Design a pull-up handle that hangs below a 75 mm square beam and offers one hand a grip pointing forward. It enters the beam vertically through drilled holes in the top and bottom walls, which are 3 mm thick, and is welded there. A knurled steel sleeve with a 25.4 mm bore, 165 mm long, slides on over the free end and needs a straight seat. A user's full 1.5 kN may hang from the middle of that sleeve, and a sweaty hand must not slip off the end. The beam's axis is 2,326 mm above the floor and no grip may be lower than 2,000 mm. Two go on each rack, 1,000 a year.

One bent rod can be root, drop and grip without a joint. The sleeve's bore sets it at 25 mm.

The rod stands 4 mm proud of the beam's top for the weld, crosses the 75 mm and runs 12 mm further before it bends. The bend has a 60 mm radius, over two rod diameters, which a CNC bender can form. It turns through 105 degrees, not 90, so the grip rises 15 degrees toward its tip and the hand settles inward. The last straight is 183 mm: the sleeve, 10 mm at the tip and 8 mm before the bend. The lowest point is about 122 mm below the beam's axis, well above the limit.

The middle of the sleeve lies 163 mm ahead of the root. That gives 245 Nm and 159 MPa in the rod, so I use S355 to leave room for swinging. Both ends have 2 mm chamfers, which help the rod into its holes and the sleeve onto it.

The model, in CadQuery:

```python
"""Low handle, drawn lying down: the origin is the root's upper end, x runs down through the beam and y toward the grip."""

import math

import cadquery as cq

ROD = 25
HANDLE_R = 60
HANDLE_CHAMFER = 2
LOW_HANDLE = (91, 105, 183)
sizes = LOW_HANDLE
radius = HANDLE_R

lead, angle, tail = sizes
turn = math.radians(angle)
path = (
    cq.Workplane("XY")
    .lineTo(lead, 0)
    .threePointArc(
        (lead + radius * math.sin(turn / 2), radius * (1 - math.cos(turn / 2))),
        (lead + radius * math.sin(turn), radius * (1 - math.cos(turn))),
    )
    .polarLine(tail, angle)
    .wire()
)

rod = (
    cq.Workplane("YZ")
    .circle(ROD / 2)
    .sweep(path)
    .faces("%PLANE")
    .edges()
    .chamfer(HANDLE_CHAMFER)
)

result = rod
```
